The customer sells this servo under its own brand and changes the artwork between batches, so the long side of the case needs a carrier for the print. They ask for at least 25 × 10 mm.

The face is smooth ABS. Its flat area is 34.4 × 14.8 mm, between a chamfered seam above and another below; both seams must open for repair without cutting the print. The case is 15.4 mm wide and drops into a 16 mm opening, so whatever goes on this face may slide along the edge of a plate. Expect dust, grease from fingers and the odd splash. 200,000 a year, one on each servo.

Artwork that changes by the batch should not be in a mould, so this is a self-adhesive label. PET film stands grease and splashes, where paper would not.

It is 33 × 13.6 mm. That uses nearly the whole flat, well over the 25 × 10 mm asked, and still leaves over 1 mm in each direction. The seams stay free, and the label has some room to be placed by hand.

The film is 0.1 mm thick. Of the 0.6 mm between case and opening, 0.5 mm remains.

The corners have a 0.5 mm radius, because a sharp corner lifts first when the servo slides past a plate. A steel-rule die cuts the outline, and the same die serves every artwork.

The part in OpenSCAD (millimetres):

```openscad
// Side label.

$fn = 96;

label_t = 0.1;
label_r = 0.5;
side_label = [33, 13.6];

module film(size) {
    linear_extrude(label_t)
        offset(r = label_r)
            square([size[0] - 2 * label_r, size[1] - 2 * label_r], center = true);
}

film(side_label);
```
